The tracks of a small indoor robot are loops of identical links, 256 to a machine and 256,000 a year. A damaged link must be replaceable by itself.

- Pitch between pins: 9.35 mm under pull.
- Pins: 1.2 mm steel, 37.6 long under a 2 x 0.6 head, with a 1.34 mm knurl on the 2 mm below the head. Each is held in one link and turns in the next.
- Wheels and sprocket each have two 2 mm discs, 8.5 to 10.5 mm from the track's centre line. Links must be guided sideways by them.
- Sprocket teeth are 2.8 mm wide and stand 4.5 mm above the links' inner face, midway between pins. They push both ways.
- Between the sprocket's discs, 4.3 mm is free inside that face.
- Hinges bend at least 30 degrees inward and 10 outward.
- Total width: at most 45 mm.
- Pull: 14 N running, 45 N stalled. Dry floors, carpet, grit; no oil.

This quantity calls for a mould, and acetal runs dry on steel pins. The mould parts in the plane of the pins, and two slides form the pin holes.

Five knuckles hold the link's own pin in 1.25 mm holes; the knurl bites in the first, and the shank slips through the rest. Four turn on the next pin in 1.4 mm holes. Under pull this play is taken up, so the holes are moulded 9.225 mm apart to give 9.35. The five knuckles join the shoe over 15.8 x 1.5 mm, centred 0.75 mm inside the pin line: 45 / 23.7 + 34 / 5.9 = 8 MPa at stall.

Two windows, 4.4 x 3.2 mm, take the teeth. A split between knuckles lies at 9.5 mm, the middle of a tooth, so it pushes on a knuckle in either direction. Two tapered horns at 7 mm run between the discs. They are 3.8 mm high and clear what lies inside the sprocket by 0.5.

The shoe is 40 mm wide. A cross cleat, 2.6 mm above the pin line, and slanted ribs give grip.

CAD program (build123d, mm):

```python
"""Track link."""

from build123d import *

TRACK_WIDTH = 40
PITCH = 9.35  # pin to pin under pull, with the play of the hinges taken up
KNUCKLE_R, KNUCKLE_GAP = 1.5, 0.2
KNUCKLE_SPLITS = (1.9, 5.7, 9.5, 16.2)  # where one link's knuckles give way to the next one's; the third halves a tooth, so that it pushes on a knuckle either way
PIN_D = 1.2
PIN_LENGTH = 37.6
OWN_HOLE, TURNING_HOLE = 1.25, 1.4  # a pin slips through its own link and turns in the one before
OWN_PLAY, TURNING_PLAY = (OWN_HOLE - PIN_D) / 2, (TURNING_HOLE - PIN_D) / 2  # under pull a pin lies against the side of both holes
HOLE_PITCH = PITCH - OWN_PLAY - TURNING_PLAY  # as moulded
CLEAT_WIDTH, CLEAT_TOP = 2.6, 2.6
SIPES_Y, SIPE, SIPE_ANGLE = (3, 8, 13), (0.5, 0.25), 35  # slanted grooves across the cleat
RIBS, RIB_WIDTH, RIB_TOP = [(2.5, 1.9), (6.6, 7.3), (12, 13.2), (16.8, 15.2)], 0.9, 1.3  # y at each end of the shoe
WINDOW_Y, WINDOW, WINDOW_CORNER = 9.7, (4.4, 3.2), 0.4  # takes a tooth of the sprocket
HORN_Y, HORN_BASE, HORN_TIP, HORN_HEIGHT = 7, (4.6, 1.8), (2, 1.1), 3.8
UP = (Align.CENTER, Align.CENTER, Align.MIN)
DOWN = (Align.CENTER, Align.CENTER, Align.MAX)
BOTH = (1, -1)


def knuckle_bands():
    """(from, to) across the link: the knuckles that hold its own pin, and those that turn on the next."""
    splits = [-y for y in KNUCKLE_SPLITS[::-1]] + list(KNUCKLE_SPLITS)
    starts = [-PIN_LENGTH / 2] + [y + KNUCKLE_GAP / 2 for y in splits]
    ends = [y - KNUCKLE_GAP / 2 for y in splits] + [PIN_LENGTH / 2]
    bands = list(zip(starts, ends))
    return bands[::2], bands[1::2]


SHOE_END = KNUCKLE_R + KNUCKLE_GAP
CLEAT_UNDER = KNUCKLE_R + KNUCKLE_GAP

own, turning = knuckle_bands()
with BuildPart() as link:
    with Locations((PITCH / 2, 0, 0)):
        Box(PITCH - 2 * SHOE_END, TRACK_WIDTH, KNUCKLE_R, align=DOWN)
    for x, bands in ((0, own), (HOLE_PITCH, turning)):
        for y0, y1 in bands:
            with BuildSketch(Plane.XZ.offset(-y0)):
                with Locations((x, 0)):
                    Circle(KNUCKLE_R)
                    Rectangle(SHOE_END, KNUCKLE_R, align=(Align.MAX if x else Align.MIN, Align.MAX))
                    if not x:
                        Rectangle(CLEAT_WIDTH, CLEAT_UNDER, align=(Align.CENTER, Align.MIN))
            extrude(amount=y0 - y1)
    with Locations((0, 0, CLEAT_UNDER)):
        Box(CLEAT_WIDTH, PIN_LENGTH, CLEAT_TOP - CLEAT_UNDER, align=UP)
    chamfer(link.edges().filter_by(Axis.Y).group_by(Axis.Z)[-1], 0.4)
    with BuildSketch(Plane.XY.offset(CLEAT_TOP)):
        with Locations([Location((0, s * y), s * SIPE_ANGLE) for y in SIPES_Y for s in BOTH]):
            Rectangle(2 * CLEAT_WIDTH, SIPE[0])
    extrude(amount=-SIPE[1], mode=Mode.SUBTRACT)
    with BuildSketch():
        for near, far in RIBS:
            w = RIB_WIDTH / 2
            Polygon((SHOE_END, near - w), (PITCH - SHOE_END, far - w), (PITCH - SHOE_END, far + w), (SHOE_END, near + w), align=None)
        mirror(about=Plane.XZ)
    extrude(amount=RIB_TOP, dir=(0, 0, 1))
    with BuildSketch():
        with Locations([(PITCH / 2, s * WINDOW_Y) for s in BOTH]):
            RectangleRounded(*WINDOW, WINDOW_CORNER)
    extrude(amount=KNUCKLE_R, both=True, mode=Mode.SUBTRACT)
    for s in BOTH:  # guide horns, which run between the discs of the wheels
        for size, z in ((HORN_BASE, -KNUCKLE_R), (HORN_TIP, -KNUCKLE_R - HORN_HEIGHT)):
            with BuildSketch(Plane((PITCH / 2, s * HORN_Y, z))):
                Rectangle(*size)
        loft()
    for x, d in ((0, OWN_HOLE), (HOLE_PITCH, TURNING_HOLE)):
        with Locations((x, 0, 0)):
            Cylinder(d / 2, TRACK_WIDTH, rotation=(90, 0, 0), mode=Mode.SUBTRACT)

result = link.part
```
